This part joins the camera's upright to the turning cap of a pan-tilt head. Everything above it weighs under 0.4 kg and pans at up to 360°/s.

Datum is the pan axis and the cap's flat top, which is 38 mm in radius. A 4.96 mm pilot rises 1.5 mm above the cap. Three M2 × 10 screws, evenly spaced on a 5 mm radius with one straight away from the upright, must reach the spindle's head, 4.5 mm below the cap's top, and enter it by about 3 mm. Towards the upright, a 2.5 mm dowel 17.5 mm out rises 1.7 mm, and the cap has an M2 thread 10.5 mm out. That thread keeps cap and foot together when the other screws are out.

Seen from the front, the upright stands left of the axis. It is 8 mm thick and 30 mm wide. Its inner face is 23 mm from the axis and its centre 2.5 mm to the rear. Its lower end, 5 mm above the cap, has two M3 threads 20 mm apart. On the far side a cable hole begins 28 mm out. We build 20 heads a year.

The upright must stand square, so the plate sets its height, angle and distance from the axis by shape. The screws clamp it and place it front to back. It is milled from 6061, 40.5 × 30 × 6 mm.

A rebate 1 mm deep takes the upright's foot against a shoulder. Two M3 screws come up from below with their heads sunk 3.2 mm, so the cap hides them and 1.8 mm of metal stays under each head.

The underside has a 5 mm hole, 2 mm deep, for the pilot. A 2.55 mm hole takes the dowel, and together they fix position and angle on the cap.

The four M2 heads are sunk 3.5 mm. That leaves 2.5 mm to clamp, and an M2 × 10 screw then enters the spindle by 10 − 2.5 − 4.5 = 3 mm. The plate stops 9.5 mm past the axis, well short of the cable hole.

CAD program (CadQuery, mm):

```python
"""Foot plate."""

from math import cos, radians, sin
import cadquery as cq

CLEAR = {1.6: 1.8, 2: 2.2, 2.5: 2.7, 3: 3.4}  # ISO 273
CBORE = {1.6: 3.4, 2: 4.3, 3: 6}
EDGE = 0.3
PILOT_D = 5
HUB_SCREW_R = 5
PIN_D = 2.5
CAP_PIN_R = 17.5
FOOT_T, FOOT_END, FOOT_CORNER, FOOT_REBATE, FOOT_CBORE, CAP_SCREW_X = 6, 9.5, 2, 1, 3.5, -10.5
TILT_Y = 2.5
UPRIGHT_W, UPRIGHT_T, UPRIGHT_IN = 30, 8, -23
UPRIGHT_X = UPRIGHT_IN - UPRIGHT_T
UPRIGHT_SCREW_U = 10


def polar(radius, angle):
    return radius * cos(radians(angle)), radius * sin(radians(angle))


def three(radius, first):
    return [polar(radius, first + 120 * k) for k in range(3)]


LOOSE_PIN_D = PIN_D + 0.05
FOOT_PILOT_H = 2
FOOT_PIN_H = 2.8
FOOT_SCREW_CBORE = 3.2
FOOT_SCREWS = three(HUB_SCREW_R, 0) + [(CAP_SCREW_X, 0)]
UPRIGHT_SCREWS = [(UPRIGHT_X + UPRIGHT_T / 2, TILT_Y + side * UPRIGHT_SCREW_U) for side in (-1, 1)]

foot = (
    cq.Workplane("XY")
    .box(FOOT_END - UPRIGHT_X, UPRIGHT_W, FOOT_T, centered=(False, True, False))
    .translate((UPRIGHT_X, TILT_Y, 0))
    .edges("|Z and >X")
    .chamfer(FOOT_CORNER)
    .faces("|Z")
    .edges()
    .chamfer(EDGE)
)

rebate = (
    cq.Workplane("XY")
    .box(UPRIGHT_T, UPRIGHT_W, FOOT_REBATE, centered=(False, True, False))
    .translate((UPRIGHT_X, TILT_Y, FOOT_T - FOOT_REBATE))
)
foot = foot.cut(rebate)

# Screws from the top
foot = (
    foot.faces(">Z")
    .workplane(origin=(0, 0, FOOT_T))
    .pushPoints(FOOT_SCREWS)
    .cboreHole(CLEAR[2], CBORE[2], FOOT_CBORE)
    .faces(">Z")
    .edges("%CIRCLE")
    .chamfer(0.2)
)

# Upright screws, pilot and pin from below
foot = (
    foot.copyWorkplane(cq.Workplane("XY"))
    .pushPoints(UPRIGHT_SCREWS)
    .circle(CBORE[3] / 2)
    .cutBlind(FOOT_SCREW_CBORE)
    .pushPoints(UPRIGHT_SCREWS)
    .circle(CLEAR[3] / 2)
    .cutBlind(FOOT_T)
    .moveTo(0, 0)
    .circle(PILOT_D / 2)
    .cutBlind(FOOT_PILOT_H)
    .faces("<Z")
    .edges(cq.selectors.BoxSelector((-1, -1, -1), (1, 1, 1)))
    .chamfer(EDGE)
    .moveTo(-CAP_PIN_R, 0)
    .circle(LOOSE_PIN_D / 2)
    .cutBlind(FOOT_PIN_H)
)

result = foot
```
